An infrared range sensor looks out through each of four oblong openings in the curved front of a robot vacuum cleaner. Design the window that closes the opening and holds the sensor. Furniture will knock the panels around it.

- Datum: the robot's vertical centre axis at floor level. The sensor looks straight out from it, 54.5 mm up.
- The panel is 3 mm thick. Its outer face is turned about the axis, with a section of R90 centred at radius 105.8, height 71.5.
- The opening is 56 × 17 mm outside and narrows at 20° a side, to about 54 × 14.5 mm at the inner face.
- The sensor's ears seat on a flat plane 172 mm from the axis. Its two holes are 37 mm apart, level, for 2.9 mm screws. Between them its body, 29.5 mm wide and up to 13 mm high, reaches 11.5 mm forward of that plane.
- The window must pass infrared and look dark.
- All four places have the same surface, so one design should serve.
- 120,000 a year.

Smoked polycarbonate hides the sensor, lets infrared through and is tough enough to take screws. At 120,000 a year it is moulded, with polished faces.

A plug of 52 × 12.8 mm fills the opening and stops 1 mm below the panel's outer face, so a wall or a table leg meets the panel first. A skirting 51 to 63 mm high can still touch the plug: the panel bows out 2 mm over the opening's length, which leaves the plug's middle 1 mm ahead of the opening's ends. The recess must become 2.3 mm deep: the middle then lies 0.3 mm behind the ends, and 0.7 mm of plug still stands in the opening. Behind it, a flange of 57.5 × 19 mm and 1.5 mm thick lies against the panel's inner face. It overlaps the opening by roughly 2 mm all round, which gives the glue its land.

Two bosses, 6.5 mm across with 2.3 mm pilots, reach back about 17 mm to the sensor's plane. The sensor is therefore fixed to its own window, and the panel needs no bosses for it.

Plug, flange and bosses all lie along the line of sight, so a plain two-part mould makes the piece. Because the surface is turned about the robot's axis, the same piece fits all four openings.

CAD program (build123d, mm):

```python
"""Side window."""

import functools
import math
from build123d import *

WALL = 3.0
DRAFT = 1.0
LEAST_DRAFT = 0.6
BOSS = 6.5
PILOT = 2.3
CROWN = 154.5
PROFILE = ((800, 7), (200, 25), (66, 90), (90, 123))  # radius, and the slope at which the arc ends
SPINE = -WALL  # the panel's inner face, measured from its outer face
LINING = SPINE - WALL
PORT_Z = 54.5
PORT_SIZE = (56, 17)
PANE_FACE, PANE_FLANGE = -1, 1.5
SENSOR_HOLES = 37
SIDE_SENSOR_R = 172


def sin(degrees):
    return math.sin(math.radians(degrees))


def cos(degrees):
    return math.cos(math.radians(degrees))


def tan(degrees):
    return math.tan(math.radians(degrees))


def front(y):
    """A sketch plane across the robot at y: its x is x, its y is z, and it looks to the nose."""
    return Plane.XZ.offset(-y)


def drafted(sketch, amount, draft=DRAFT, mode=Mode.ADD):
    """Extrudes each face of a sketch along its normal, narrowing by the draft."""
    for face in sketch.faces():
        plane = Plane(face.center(), z_dir=face.normal_at() * math.copysign(1, amount))
        add(tapered(face, plane, abs(amount), draft), mode=mode)


def tapered(face, plane, length, draft):
    solid = Solid.extrude(face, plane.z_dir * length)
    sides = [f for f in solid.faces() if f.geom_type != GeomType.PLANE or abs(f.normal_at().dot(plane.z_dir)) < 0.5]
    return solid.draft(sides, plane, draft) if draft else solid


def posts(spots, d, z0, z1, draft=0.0, mode=Mode.ADD, on=Plane.XY):
    """Round bosses or holes, d across at z0, that narrow toward z1."""
    way, length = on.z_dir * math.copysign(1, z1 - z0), abs(z1 - z0)
    feet = [Plane(on.from_local_coords((x, y, z0)), x_dir=on.x_dir, z_dir=way) for x, y in spots]
    add([Solid.make_cone(d / 2, d / 2 - length * tan(draft), length, foot) if draft else Solid.make_cylinder(d / 2, length, foot)
        for foot in feet], mode=mode)


def holes(spots, d, z0, z1, draft=0.0, on=Plane.XY):
    posts(spots, d, z0, z1, draft, Mode.SUBTRACT, on)


def both(*spots):
    """The spots on the left, and their images on the right."""
    return [(side * x, y) for x, y in spots for side in (1, -1)]


def bosses(spots, foot, end, d=BOSS, pilot=PILOT, on=Plane.XY, sunk=0.0):
    """Screw bosses, d across at their end, cored down to the wall that they stand on."""
    way = math.copysign(1, end - foot)
    posts(spots, d + 2 * (abs(end - foot) + sunk) * tan(LEAST_DRAFT), foot - way * sunk, end, LEAST_DRAFT, on=on)
    holes(spots, pilot, end, end - way * min(abs(end - foot), 11 * pilot), LEAST_DRAFT, on)


def arcs(offset, past=0):
    """Start, middle and end (radius, z) of each arc of the profile, so far outside it; the last runs on by past degrees."""
    r, z, start, out = 0, CROWN, 0, []
    for radius, end in (*PROFILE[:-1], (PROFILE[-1][0], PROFILE[-1][1] + past)):
        r, z = r - radius * sin(start), z - radius * cos(start)
        out.append([(r + (radius + offset) * sin(a), z + (radius + offset) * cos(a)) for a in (start, (start + end) / 2, end)])
        r, z, start = r + radius * sin(end), z + radius * cos(end), end
    return out


@functools.cache
def dome(offset, joint=0, skirt=0):
    """All that lies inside the skin's offset surface. Its rim runs on square to the surface, inward, or outward by skirt."""
    *_, (_, _, rim) = curves = arcs(offset)
    reach = skirt or -12 - offset
    toe = (rim[0] + reach * sin(PROFILE[-1][1]), rim[1] + reach * cos(PROFILE[-1][1]))
    with BuildPart() as body:
        with BuildSketch(Plane.XZ.rotated((0, 0, joint))):
            with BuildLine():
                for points in curves:
                    ThreePointArc(points)
                Polyline(rim, toe, (0, toe[1]), curves[0][0])
            make_face()
        revolve(axis=Axis.Z)
    return body.part


@functools.cache
def skin(outer, inner, joint=0, past=0):
    """The wall between two offsets of the profile."""
    outside, inside = arcs(outer, past), arcs(inner, past)
    with BuildPart() as wall:
        with BuildSketch(Plane.XZ.rotated((0, 0, joint))):
            with BuildLine():
                for points in outside + inside:
                    ThreePointArc(points)
                Line(outside[0][0], inside[0][0])
                Line(outside[-1][-1], inside[-1][-1])
            make_face()
        revolve(axis=Axis.Z)
    return wall.part


def on_skin(start, way, offset):
    """Where a line from inside meets the skin's offset surface."""
    def depth(p):
        r, z, low, radial = 0, CROWN, 0, math.hypot(p.X, p.Y)
        for radius, high in PROFILE:
            r, z = r - radius * sin(low), z - radius * cos(low)
            if (radial - r) * cos(high) < (p.Z - z) * sin(high) or high == PROFILE[-1][1]:
                return math.hypot(radial - r, p.Z - z) - radius
            r, z, low = r + radius * sin(high), z + radius * cos(high), high
    near, far, path = 0, 260, way if callable(way) else lambda t: Vector(start) + Vector(way) * t
    while far - near > 1e-6:
        near, far = (near, (near + far) / 2) if depth(path((near + far) / 2)) > offset else ((near + far) / 2, far)
    return path(near)


def nose_y(x, z, offset):
    return on_skin((x, 0, z), (0, -1, 0), offset).Y


def nose_bosses(spots, end, wall=LINING, d=BOSS, pilot=PILOT):
    """Bosses at (x, z) that reach back to y = end from the inside of a piece that faces the nose."""
    for x, z in spots:
        with BuildPart() as boss:
            bosses([(x, z)], -nose_y(x, z, wall + 0.8), -end, d, pilot, Plane.XZ, sunk=8)
            add(dome(wall + 1), mode=Mode.INTERSECT)
        add(boss.part)


def slot_column(size, z, draft=0.0):
    """An oblong drawn forward through the skin."""
    with BuildPart() as prism:
        with BuildSketch(front(-170)) as outline:
            with Locations((0, z)):
                SlotOverall(*size)
        drafted(outline.sketch, 30, draft)
    return prism.part


@functools.cache
def make_side_window():
    """It faces -y, and is turned into its place."""
    with BuildPart() as plug:
        add(skin(PANE_FACE, SPINE - 1))
        add(slot_column((PORT_SIZE[0] - 4, PORT_SIZE[1] - 4.2), PORT_Z), mode=Mode.INTERSECT)
    with BuildPart() as piece:
        add(skin(SPINE, SPINE - PANE_FLANGE))
        add(slot_column((PORT_SIZE[0] + 1.5, PORT_SIZE[1] + 2), PORT_Z), mode=Mode.INTERSECT)
        add(plug.part)
        nose_bosses(both((SENSOR_HOLES / 2, PORT_Z)), -SIDE_SENSOR_R, SPINE - PANE_FLANGE)
    return piece.part


result = make_side_window()
```
